- Holds the emergency stop button on the rear face of a field robot, standing out where a hand finds it.
- Everything is measured from the button's axis and the panel's outer face.
- Panel: 2 mm sheet, with four holes on a 52 mm square for 3.5 x 13 tapping screws from inside, and a window of 34 x 42 mm into the body. The box is screwed on over a bead of seam sealant, which keeps water out of the window.
- The body's nearest side is 42 mm from the axis.
- Button: 22 mm thread with a square foot of 34 mm outside, and a nut of 29 mm diameter and 6 mm height inside. Its contacts, 29.5 x 38 mm, reach 47 mm behind the foot.
- A blow of 40 N on the button, in sun, rain and mud.
- It must be yellow.
- 25 a year.

For 25 a year a mould never pays, so the box is printed. ASA keeps its colour and strength in sunlight, and comes in yellow.

The box is 68 mm square, which takes the 52 mm screw pattern and stays 8 mm inside the body's side. It is 24 mm high. Front and sides are 4 mm thick: the button's nut clamps on the front, and the 40 N runs through the sides straight into the panel.

Posts in the four corners take the screws. Their holes are 2.8 mm wide and 14 deep, for 11 mm of thread, and end blind, so no water enters from the front. The posts stay clear of the nut and the contacts.

It prints face down. The front comes out flat, the hollow opens upward, and no support is needed inside. The front edge has a 2 mm chamfer.

The part in OpenSCAD (millimetres):

```openscad
// Stop housing.

$fn = 96;

STOP_BOX = [68, 24];
STOP_WALL = 4;
STOP_SCREWS = 52;
STOP_HOLE = 22.3;

corner = 8;
edge = 2;
eps = 0.01;

wide = STOP_BOX[0];
high = STOP_BOX[1];
posts = grid(STOP_SCREWS, STOP_SCREWS);

function grid(wide, high) =
    [for (a = [1, -1], b = [1, -1]) [a * wide / 2, b * high / 2]];

module rounded_square(size, r) {
    offset(r = r) square(size - 2 * r, center = true);
}

// A pattern of round holes.
module discs(places, diameter) {
    for (p = places) translate(p) circle(d = diameter);
}

// Rounded block with a chamfered top edge.
module block() {
    hull()
        for (p = grid(wide - 2 * corner, wide - 2 * corner)) translate(p) {
            cylinder(r = corner, h = high - edge);
            translate([0, 0, high - edge])
                cylinder(r1 = corner, r2 = corner - edge, h = edge);
        }
}

module cavity() {
    difference() {
        rounded_square(wide - 2 * STOP_WALL, 5);
        // corner posts for the screws
        for (p = grid(STOP_SCREWS + 5, STOP_SCREWS + 5))
            translate(p) rounded_square(14, 4);
    }
}

module housing() {
    difference() {
        block();
        translate([0, 0, -eps])
            linear_extrude(high - STOP_WALL + eps) cavity();
        translate([0, 0, -eps])
            linear_extrude(14 + eps) discs(posts, 2.8);
        translate([0, 0, -eps])
            cylinder(d = STOP_HOLE, h = high + 2 * eps);
    }
}

housing();
```
